A pool cleaner's pump blows about 15 m3/h straight up through a duct in its top cover, and this part guards the opening. It must stop a 12 mm finger probe, leave at least 60 % of the duct open, and come out without tools so that hair can be pulled off the propeller. Measure from the seat: a ledge between the 68.1 mm duct and a 73.3 mm recess. The cover's outer surface is 9 mm above it on the axis, falling at the recess's edge to 6.6 mm across the machine and 5 mm fore and aft. At 45° and 225° the duct wall has slots that reach 36.9 mm from the axis, with a catch edge facing down 12 mm below the seat; they are 8.7 mm wide there and 10 at the seat. Below that edge they run out through the wall for 4.5 mm, where fingers can reach in from under the cover once the filter baskets are out. The propeller's screw ends 23 mm below. Sun and chlorinated water; 20,000 a year.

The part needs small gaps with little blockage, and a hold that fingers can release. I mould it in ASA, which stands the sun.

Sixteen bars, 2 mm thick, run from the rim to a 38 mm ring, and eight go on to a 14 mm hub. The largest circle that passes is about 9.4 mm. Bars, ring and hub cover some 1,020 of 3,650 mm2, so 72 % stays open. The bars are 3 mm deep and follow the cover's curve, so nothing stands proud.

The rim is 73 mm across and sits on the ledge. Two legs, about 1.7 mm thick, reach down through the slots, and their barbs hook about 0.6 mm under the catch edges. Over 12 mm of leg that bends the plastic about 1 %. Pressing both barbs inward frees the grille. The legs widen by 3.2° toward the root, so the mould can shut on a slope beside them. A 0.6 mm flat on the rim's side keeps the gate mark off the recess's wall.

CAD program (build123d, mm):

```python
"""Outlet grille. The seat is at z = 255, and x runs across the machine; the bridge is the middle of the top cover, round the duct.

Pressing its two catches under the bridge frees it, and with it the way to the propeller.
"""

import math
from functools import cache
from build123d import *

ALONG_X, ALONG_Y, ALONG_Z = Plane.YZ, Plane.XZ, Plane.XY  # sketched in (y, z), (x, z), (x, y); ALONG_Y counts forward
ADD, CUT, KEEP = Mode.ADD, Mode.SUBTRACT, Mode.INTERSECT
shut_off = 3.2  # degrees by which an edge leans where the mould's halves shut on each other
crown_z, crown_fall, edge_z, edge_fall = 264, 17.8, 255, 15.8  # falls are 100 from the middle
duct_d = 68
grille_bars = 16
grille_ring_d = 38
grille_d, grille_z, grille_catch_z, grille_turn = 73, 255, 243, 45  # its seat and its two catches
gate_flat = 0.6  # on the side of the grille's rim; it keeps the gate's mark off the recess's wall


def slope(degrees):
    return math.tan(math.radians(degrees))


def polar(radius, degrees, centre=(0, 0)):
    return (centre[0] + radius * math.cos(math.radians(degrees)), centre[1] + radius * math.sin(math.radians(degrees)))


def bearing(a, b):
    return math.degrees(math.atan2(b[1] - a[1], b[0] - a[0]))


def oblong(u0, u1, v0, v1, radius=0):
    return [(u0, v0, radius), (u1, v0, radius), (u1, v1, radius), (u0, v1, radius)]


def cornered(corners, grow=0):
    """A polygon (u, v, corner radius), grown outward."""
    points = [Vector(c[0], c[1]) for c in corners]
    if sum(a.cross(b).Z for a, b in zip(points, points[1:] + points[:1])) < 0:
        return cornered(corners[::-1], grow)
    ends, edges = [], []
    for k, point in enumerate(points):
        a, b = (point - points[k - 1]).normalized(), (points[(k + 1) % len(points)] - point).normalized()
        point += Vector(a.Y + b.Y, -a.X - b.X) * (grow / (1 + a.dot(b)))
        turn = math.atan2(a.cross(b).Z, a.dot(b))
        radius = max(corners[k][2] + grow * math.copysign(1, turn), 0.2) if len(corners[k]) > 2 and corners[k][2] else 0
        reach = radius * math.tan(abs(turn) / 2)
        ends.append((point - a * reach, point + (b - a).normalized() * (radius / math.cos(turn / 2) - radius) if radius else None, point + b * reach))
    for k, (start, middle, end) in enumerate(ends):
        edges.append(Edge.make_line(ends[k - 1][2], start))
        if middle is not None:
            edges.append(Edge.make_three_point_arc(start, middle, end))
    return Face(Wire(edges))


def curve(points, like=None, closed=False):
    """A spline; those that are lofted together are spaced like one pattern."""
    like = [p[:2] for p in like or points]
    run = [0.0]
    for a, b in zip(like, like[1:] + like[:1] * closed):
        run.append(run[-1] + math.dist(a, b))
    return Edge.make_spline([Vector(*p) for p in points], periodic=closed, parameters=run)


def closed_by(edge, *corners):
    """The face between an open curve and straight lines through corners."""
    way = [edge @ 1, *(Vector(*c) for c in corners), edge @ 0]
    return Face(Wire([edge, *(Edge.make_line(a, b) for a, b in zip(way, way[1:]))]))


def pad(plane, corners, start, end, draft=0, grow=0, mode=ADD):
    """An extrusion from start to end that narrows by its draft; corners is one outline or several."""
    if draft < 0:
        return pad(plane, corners, end, start, -draft, grow - abs(end - start) * slope(draft), mode)
    outlines, way = corners if isinstance(corners[0], list) else [corners], math.copysign(1, end - start)
    stand = Plane(plane.offset(start).origin, x_dir=plane.x_dir, z_dir=plane.z_dir * way)
    with BuildPart(mode=Mode.PRIVATE) as upright:
        extrude([cornered([(c[0], c[1] * way, *c[2:]) for c in outline], grow) for outline in outlines], abs(end - start), dir=(0, 0, 1), taper=draft)
    return add(stand * upright.part, mode=mode)


def posts(plane, places, d, start, end, draft=0.5, mode=ADD):
    """Round bosses or holes, d across at start and narrowing toward end."""
    small, way = d / 2 - abs(end - start) * slope(draft), math.copysign(1, end - start)
    stands = [Plane(plane.offset(start).from_local_coords(p), x_dir=plane.x_dir * 4 + plane.y_dir * 3, z_dir=plane.z_dir * way) for p in places]
    return add([Solid.make_cone(d / 2, small, abs(end - start), s) if draft else Solid.make_cylinder(d / 2, abs(end - start), s) for s in stands], mode=mode)


def all_round(outline, count=4, turn=0):
    """Copies of an outline about the axis."""
    return [[(*polar(math.hypot(*c[:2]), turn + 360 * k / count + bearing((0, 0), c)), *c[2:]) for c in outline] for k in range(count)]


def spokes(count, r0, r1, thick, turn=0):
    """Outlines of ribs that radiate from the axis."""
    return all_round(oblong(r0, r1, -thick / 2, thick / 2), count, turn)


def bridge_z(x, y):
    crown, edge = crown_z - crown_fall * (x / 100) ** 2, edge_z - edge_fall * (x / 100) ** 2
    return crown + (edge - crown) * (y / 55) ** 2


@cache
def bridge_body(drop=0):
    """All that lies under the bridge's crown."""
    with BuildPart() as body:
        loft([ALONG_X.offset(x) * closed_by(curve([(y, bridge_z(x, y) - drop) for y in (-66, 0, 66)]), (66, 90), (-66, 90)) for x in range(-200, 201, 50)])
    return body.part


def leg_half(z):
    """Half the width of a leg of the grille, which grows toward its root."""
    return 3.9 + (z - grille_catch_z + 4) * slope(shut_off)


out = grille_d / 2
with BuildPart() as leg:
    loft([ALONG_Z.offset(z) * cornered(oblong(near, far, -half, half)) for z, near, far in ((265, out - 1.7, out), (grille_catch_z - 4, out - 1.4, out + 0.25)) for half in [leg_half(z)]], ruled=True)
    pad(ALONG_Y, [(out + r, grille_catch_z + z) for r, z in ((-0.5, -0.1), (0.95, -0.1), (0.95, -0.7), (0.2, -3.5), (-0.5, -3.5))], -3.8, 3.8)
with BuildPart() as rim:
    posts(ALONG_Z, [(0, 0)], grille_d, grille_z, 266, 1)
    posts(ALONG_Z, [(0, 0)], duct_d + 0.2, grille_z, 266, 1, CUT)
    pad(ALONG_Z, oblong(out - gate_flat, out + 2, -10, 10), grille_z, 266, -1, mode=CUT)
    add([Rot(0, 0, grille_turn + turn) * leg.part for turn in (0, 180)])
with BuildPart() as grille:
    posts(ALONG_Z, [(0, 0)], grille_ring_d + 2, 266, 250, 0)
    posts(ALONG_Z, [(0, 0)], grille_ring_d - 2, 266, 250, 0, CUT)
    pad(ALONG_Z, spokes(grille_bars, grille_ring_d / 2, out - 1.2, 2, 180 / grille_bars), 266, 250)
    pad(ALONG_Z, spokes(grille_bars // 2, 5, grille_ring_d / 2, 2, 180 / grille_bars), 266, 250)
    posts(ALONG_Z, [(0, 0)], 14, 266, 250, 0)
    add(bridge_body(3), mode=CUT)
    add(rim.part)
    add(bridge_body(), mode=KEEP)

result = grille.part
```
